Three posts set the distance between a gripper's front ring and its drive plate, so the need is 1,500 a year. Take the ring's rear face as zero.

The ring is 2 mm thick there and has a 4.8 mm hole for each post. The plate's front face lies at 18.5 mm and has 4.8 mm holes, 3 mm deep. An M3 screw runs through plate, post and ring into a tapped collar, which lies against the ring's front face, and clamps them. The posts must also locate the plate sideways on the ring. When the drive is taken out, they must stay with the plate and leave the ring easily.

A slide passes beside each post and leaves it a radius of 3.6 mm. The drive loads the whole joint with up to 90 N, both ways. The place gets wet and is washed.

Length and squareness matter here, and both come from turning: 6061-T6 bar, anodised for the wet.

The post is 6 mm across, which leaves 0.6 mm to the slide, and 18.5 mm between its shoulders. The shoulders carry the clamping, so the spigots must not touch bottom. The front one is 1.7 mm long in a 2 mm ring, the rear one 2.6 mm in a 3 mm hole.

The two ends fit differently, because only one should come apart. The rear spigot is 4.80 to 4.81 mm, measured after anodising, and is set in the plate with retaining compound; the front one is 4.75 mm and slips out of the ring with 0.05 mm of play, which still locates the drive. Both have a 0.3 mm chamfer to start them. A 3.4 mm bore passes the M3 screw and leaves about 0.7 mm of wall in the spigots.

That wall is too thin for a heavy press fit. At 4.84 mm, with 0.04 mm of interference, the rear spigot would see up to 575 MPa at its bore (69,000 MPa x 0.04 / 4.8, in a broad plate), and 6061-T6 yields at about 276 MPa. At 4.81 mm the interference is at most 0.01 mm and the stress at most about 144 MPa. So light a press can't hold the post by itself, because a 4.8 mm hole reamed to H7 may measure 4.812 mm and leave nothing to press; the compound holds it there too. It needs its activator, as it cures slowly on anodised aluminium. The model below draws the rear spigot at 4.805 mm, the middle of its range.

The model, in build123d:

```python
"""Spacer. Its axis is z: the ring's rear face, the brief's zero, lies at z = 24 and the plate's front face at z = 42.5."""

import math
from build123d import *

LEAD_IN = 0.3
SLIP = 0.025
PIN_GRIP = 0.0025  # on a radius: the rear spigot is 4.80 to 4.81 mm after anodising, drawn at the middle, and set with retaining compound
WEB_END = 24
SPACER_D, SPACER_SEAT, SPACER_NOSE, SPACER_TAIL = 6, 4.8, 1.7, 2.6  # set in the plate, the posts locate in the ring's holes
M3_CLEAR = 3.4
BULKHEAD_Z = 42.5


def eased(points):
    """A profile with its chamfers worked in."""
    out = []
    for k, point in enumerate(points):
        if len(point) == 2:
            out.append(point)
            continue
        for other in (points[k - 1], points[k + 1]):
            share = point[2] / math.dist(point[:2], other[:2])
            out.append((point[0] + share * (other[0] - point[0]), point[1] + share * (other[1] - point[1])))
    return out


def half_section(*profiles):
    """The sketch to revolve: profiles of (radius, station), one after the other."""
    points = [point for profile in profiles for point in eased(profile)]
    with BuildSketch(Plane.XZ) as section:
        with BuildLine():
            Polyline(*[p for p, q in zip(points, points[1:] + points[:1]) if math.dist(p, q) > 1e-6], close=True)
        make_face()
    return section.sketch


SPACER_FRONT = [(M3_CLEAR / 2, WEB_END - SPACER_NOSE), (SPACER_SEAT / 2 - SLIP, WEB_END - SPACER_NOSE, LEAD_IN), (SPACER_SEAT / 2 - SLIP, WEB_END), (SPACER_D / 2, WEB_END)]
SPACER_BACK = [(SPACER_D / 2, BULKHEAD_Z), (SPACER_SEAT / 2 + PIN_GRIP, BULKHEAD_Z), (SPACER_SEAT / 2 + PIN_GRIP, BULKHEAD_Z + SPACER_TAIL, LEAD_IN),
               (M3_CLEAR / 2, BULKHEAD_Z + SPACER_TAIL)]

with BuildPart() as spacer:
    revolve(half_section(SPACER_FRONT, SPACER_BACK), Axis.Z)

result = spacer.part
```
